Each wire clamp on a cabinet transformer's rail needs an insulating holder: 36,000 a year, in rows of two to six at 8 mm pitch. Positions: mm out from the rail's face / up from its top.

- Rail: 10 high, 1.7–1.8 thick, free beneath; channel behind 3.9 wide, 8 deep, 1.1 ribs midway between clamps.
- Brass bar, 1.2 thick, up to 6.1 wide: upright at 3.7, level at height 0 to 12.6, then 3 up at 45°; solder lug at -13.7.
- Steel cage, 6 square, at 8.7: -9 to 3.8, rising 4.2.
- M3x8 screw on the bar, head 5.6.
- End plate: tongues 1.18 x 5.68 at 3.7/9.2 and 19.1/8.4.
- Solder cover: clips at 14.7 to 17.5/-9.85; fin 0.9 thick at the pockets' open side, up to -10.8.
- Marker: 4.8 wide, on top at 18.

Loads: 60 N wire pull (to 4 mm²), 40 N tool push, 0.5 N m. Up to 546 V between neighbours: 8.2 mm creepage. Air 40 °C.

Single poles let one mould serve every row length. I mould them in PA6 V0, which is flame-retardant and lets a latch flex. The clamp's pockets open to one side, and the next pole or the end plate shuts them.

The screw pulls about 0.5 / (0.14 x 0.003) = 1,200 N. The throat's roof lies about 0.2 mm above the bar's contact face, so the wire presses on brass. The driver hole is 5.2 mm, less than the screw's head, so the screw stays captive and pushes the cage open when turned back.

A hook drops over the rail and a heel bears on its full height. The tool push loads the heel's foot with 40 x 8.7 / 10 = 35 N. The latch is 0.75 mm thick, about 10 mm long and bends 0.8 mm: 1.5 x 0.75 x 0.8 / 10² = 0.9% strain, which PA6 takes.

The side wall hangs 1.8 mm below the recessed underside, which adds 3.6 mm of creepage there. Over a plain roof, creepage between driver holes misses the 8.2 mm: 1.6 up one hole, 2.7 across and 1.6 down the next make 5.9 mm, and the air at each tight screw's head adds about 1.0, so it is 7.9 mm at best and less with a screw backed out. The roof therefore has a rib between the holes, 1 mm wide and 1.5 mm high, from its back edge to the marker's recess: 5.9 + 2 x 1.5 = 8.9 mm, even without the air gaps. This must still be measured. The rib makes the row 1.5 mm higher, and the mould's slide for the driver hole, which draws upward, must shape it too.

CAD program (build123d, mm):

```python
"""Terminal housing."""

from build123d import *

DRAFT = 0.6  # degrees, on the deep walls of the mouldings
RAIL_T = 1.8
RAIL_H = 10
RAIL_TAPER = 0.1
POLE_PITCH = 8
SIDE_WALL = END_PLATE_T = 1.5
BACK_U, FRONT_U, BROW_U, LIP_U = 2, 22, 21, 22.7
TOP_H, LIP_H, BROW_H, SEAM_H, UNDER_H = 13, 10.3, 4.4, -8.7, -12
MOUTH_W, MOUTH_X, MOUTH_H = 6, 0.35, (-8, 5.6)
THROAT_W, THROAT_U, THROAT_H = 4, 16, (-4.8, -0.4)  # its roof is above the bar's contact face
SCREW_X, SCREW_U, DRIVER_D = SIDE_WALL / 2, 8.7, 5.2
GROOVE_U, GROOVE_W, GROOVE_DEPTH = 11.5, 1.4, 0.6
KEYS, KEY_SIZE, KEY_L = [(3.7, 9.2), (19.1, 8.4)], (1.1, 5.6), 1.2  # both keys stay on a row's first pole too
MARKER_U, MARKER_W, MARKER_T = 18, 4.8, 0.5
KEY_TIGHT, BEAD_H, BEAD_R, BEAD_L, BEAD_AT = 0.08, 0.2, 0.3, 2, 0.8  # a bead on each key clicks into its socket
HOOK_T, HOOK_L = 3.2, 7.7
LATCH_W, LATCH_T, LATCH_GAP, LATCH_PLAY, BARB = 5.2, 0.75, 1.3, 0.25, 0.8
WALL, POCKET_PLAY = 1.3, 0.2
RECESS_H = -10.2  # the underside lies above the side walls' edge: 9 of creepage from pole to pole down there
# rib on the roof between the driver holes, clear of the groove: 8.9 of creepage from hole to hole
ROOF_RIB_X, ROOF_RIB_U, ROOF_RIB_W, ROOF_RIB_H = -2.75, (2.2, 15.2), 1, 1.5
SKIRT = [(13.6, UNDER_H), (19, -20.5), (FRONT_U, -20.5)]
FIN_T = 0.9
CATCH_U = (14.7, 17.5)
CATCH_H = -9.85
BAR_T = 1.2
BAR_U = 3.7
BAR_PLAY = 0.3
TIP_U, TIP_L, TIP_ANGLE = 12.6, 3, 45  # the bar's tip turns up and rests above the throat
CAGE_W = 6
CAGE_WINDOW = (THROAT_H[0], BAR_T / 2)
CAGE_TRAVEL = -BAR_T / 2 - THROAT_H[0]
CAGE_BOTTOM = CAGE_WINDOW[0] - CAGE_TRAVEL
SCREW_L = 8
HEAD_H = 2.4
HEAD_SEAT_H = BAR_T / 2 + SCREW_L
EAVES_H, ROOF_H, ROOF_W = HEAD_SEAT_H + 1.6, HEAD_SEAT_H + HEAD_H + 0.4, 3.4  # the roof follows the screw's head
OPEN_SIDE = Plane((POLE_PITCH / 2, 0, 0), x_dir=(0, -1, 0), z_dir=(-1, 0, 0))  # a housing's (u, h) plane
POCKET_DEPTH = POLE_PITCH - SIDE_WALL
FROM_BELOW = (Align.CENTER, Align.MIN)


def polygon(*points, mode=Mode.ADD):
    return Polygon(*points, align=None, mode=mode)


def terminal_outline(*underside):
    """Side outline of housing and end plate; its heel bears on the whole height of the rail's face."""
    with BuildSketch() as outline:
        polygon((0, UNDER_H), *underside, (FRONT_U, BROW_H), (BROW_U, BROW_H), (BROW_U, LIP_H), (LIP_U, LIP_H), (LIP_U, TOP_H),
                (BACK_U, TOP_H), (BACK_U, HOOK_T), (0, HOOK_T))
        fillet(outline.vertices().group_by(Axis.X)[-1].sort_by(Axis.Y)[-1], (TOP_H - LIP_H) * 0.7)
        with Locations((MARKER_U, TOP_H)):
            Rectangle(MARKER_W + 2 * POCKET_PLAY, 2 * MARKER_T, mode=Mode.SUBTRACT)
    return outline.sketch


def key_beads(face, tight):
    """A bead across each key, or its groove in a socket; low enough to strip from the mould."""
    with BuildPart() as beads:
        with Locations(face), Locations(*KEYS), Locations((BEAD_R - BEAD_H - KEY_SIZE[0] / 2, 0, BEAD_AT)):
            Cylinder(BEAD_R + tight / 2, BEAD_L, rotation=(90, 0, 0))
    return beads.part


def terminal_pockets():
    # room for bar, cage, screw and the cover's clip, the grooved sockets for the keys, and the coring
    near, far = SCREW_U - CAGE_W / 2 - POCKET_PLAY, SCREW_U + CAGE_W / 2 + POCKET_PLAY
    slot, ledge, floor = (BAR_T + BAR_PLAY) / 2, -BAR_T / 2 - 0.05, CAGE_BOTTOM - POCKET_PLAY
    over, below, lip = ledge + 2 * slot, UNDER_H - 1, TIP_U + 1
    with BuildPart() as pockets:
        with BuildSketch(OPEN_SIDE):
            polygon((BAR_U - slot, below), (BAR_U + slot, below), (BAR_U + slot, ledge - 0.7), (BAR_U + slot + 0.7, ledge),
                    (near, ledge), (near, floor), (far, floor), (far, ledge), (lip, ledge), (lip, over),
                    (far, over), (far, EAVES_H), (SCREW_U + ROOF_W / 2, ROOF_H), (SCREW_U - ROOF_W / 2, ROOF_H), (near, EAVES_H),
                    (near, over), (BAR_U - slot, over))
            with Locations(Location((TIP_U, 0), TIP_ANGLE)), Locations((0, ledge)):
                Rectangle(TIP_L + BAR_PLAY, 2 * slot, align=Align.MIN)
            polygon((BACK_U - 0.5, below), (CATCH_U[0], below), (CATCH_U[0], CATCH_H), (CATCH_U[1], CATCH_H), (CATCH_U[1], below),
                    (LIP_U, below), (LIP_U, SEAM_H), (FRONT_U - WALL, SEAM_H), (THROAT_U, THROAT_H[0] - WALL),
                    (far + WALL, THROAT_H[0] - WALL), (far + WALL, RECESS_H), (BACK_U - 0.5, RECESS_H))
            with Locations(*KEYS):
                Rectangle(*KEY_SIZE)
            with Locations((far + WALL, BROW_H)):
                RectangleRounded(KEYS[1][0] - KEY_SIZE[0] / 2 - far - 2 * WALL, TOP_H - MARKER_T - WALL - BROW_H, 0.5, align=Align.MIN)
            with Locations((KEYS[0][0], over + WALL)):
                RectangleRounded(WALL, 3, 0.5, align=FROM_BELOW)
        extrude(amount=POCKET_DEPTH, taper=DRAFT)
        # the catch stops short of the cover's fin
        with BuildSketch(OPEN_SIDE), Locations((CATCH_U[0] - 0.5, below)):
            Rectangle(CATCH_U[1] - CATCH_U[0] + 1, SEAM_H - below, align=Align.MIN)
        extrude(amount=FIN_T + 2 * POCKET_PLAY)
        add(key_beads(OPEN_SIDE, 0))
    return pockets.part


def latch_gap():
    """Frees the latch from the housing's back and from the heel beside it."""
    heel, latch, back = SIDE_WALL - POLE_PITCH / 2, POLE_PITCH / 2 - LATCH_W, LATCH_T + LATCH_GAP
    with BuildPart() as gap:
        with BuildSketch(Plane.XY.offset(UNDER_H)):
            polygon((heel, -back), (POLE_PITCH, -back), (POLE_PITCH, -LATCH_T), (latch, -LATCH_T), (latch, 0.5), (heel, 0.5))
        extrude(amount=-UNDER_H - 0.5, taper=DRAFT)
    return gap.part


def wire_funnel():
    with BuildPart() as funnel:
        for u, x, width, (low, high) in ((FRONT_U, MOUTH_X, MOUTH_W, MOUTH_H), (THROAT_U, SCREW_X, THROAT_W, THROAT_H)):
            with BuildSketch(Plane.XZ.offset(u)), Locations((x, low)):
                Rectangle(width, high - low, align=FROM_BELOW)
        loft()
        extrude(funnel.faces().sort_by(Axis.Y)[-1], amount=THROAT_U - SCREW_U - CAGE_W / 2, taper=DRAFT)
    return funnel.part


def driver_hole():
    """Narrower than the screw's head, which bears on it to open the cage, and wedges in it if turned back too far."""
    with BuildPart() as hole:
        with Locations((SCREW_X, -SCREW_U, EAVES_H)):
            Cone(DRIVER_D / 2, DRIVER_D / 2 + 0.05, TOP_H - EAVES_H, align=(Align.CENTER, Align.CENTER, Align.MIN))
    return hole.part


grip, latch_h = RAIL_TAPER - RAIL_T, -RAIL_H - LATCH_PLAY
with BuildPart() as housing:
    with BuildSketch(OPEN_SIDE):
        add(terminal_outline(SKIRT[0], (FRONT_U, SEAM_H)))
    extrude(amount=POLE_PITCH)
    draft(housing.faces() - housing.faces().filter_by(Axis.X), OPEN_SIDE, DRAFT)
    # hook over the rail, and the barb with which the latch clicks under it
    with BuildSketch(OPEN_SIDE):
        polygon((LATCH_T, 0), (LATCH_T, HOOK_T), (grip - HOOK_T, HOOK_T), (grip - HOOK_T, -HOOK_L),
                (grip - 0.7, -HOOK_L), (grip - RAIL_TAPER / 2, 1 - HOOK_L), (grip, 0))
    extrude(amount=POCKET_DEPTH, taper=DRAFT)
    with BuildSketch(OPEN_SIDE):
        polygon((LATCH_T, latch_h), (-BARB, latch_h), (-BARB, latch_h - 0.4), (0, UNDER_H), (LATCH_T, UNDER_H))
    extrude(amount=LATCH_W, taper=DRAFT)
    # the heel's face is flat on the rail
    with BuildSketch(OPEN_SIDE.offset(POCKET_DEPTH)):
        polygon((0, -RAIL_H), (LATCH_T, -RAIL_H), (LATCH_T, 0), (0, 0))
    extrude(amount=SIDE_WALL)
    # the keys enter the next pole; a groove runs down the closed side
    with BuildSketch(OPEN_SIDE.offset(POLE_PITCH)), Locations(*KEYS):
        Rectangle(KEY_SIZE[0] + KEY_TIGHT, KEY_SIZE[1] + KEY_TIGHT)
    extrude(amount=KEY_L, taper=DRAFT)
    add(key_beads(OPEN_SIDE.offset(POLE_PITCH), KEY_TIGHT))
    with BuildSketch(OPEN_SIDE.offset(POLE_PITCH)), Locations((GROOVE_U, 0)):
        Rectangle(GROOVE_W, TOP_H, align=FROM_BELOW)
    extrude(amount=-GROOVE_DEPTH, mode=Mode.SUBTRACT)
    # the roof's rib is drafted upward, the way the driver hole's slide draws
    with BuildSketch(Plane.XY.offset(TOP_H - 0.5)), Locations((ROOF_RIB_X, -ROOF_RIB_U[1])):
        Rectangle(ROOF_RIB_W, ROOF_RIB_U[1] - ROOF_RIB_U[0], align=FROM_BELOW)
    extrude(amount=ROOF_RIB_H + 0.5, taper=DRAFT)
    add([terminal_pockets(), latch_gap(), wire_funnel(), driver_hole()], mode=Mode.SUBTRACT)

result = housing.part
```
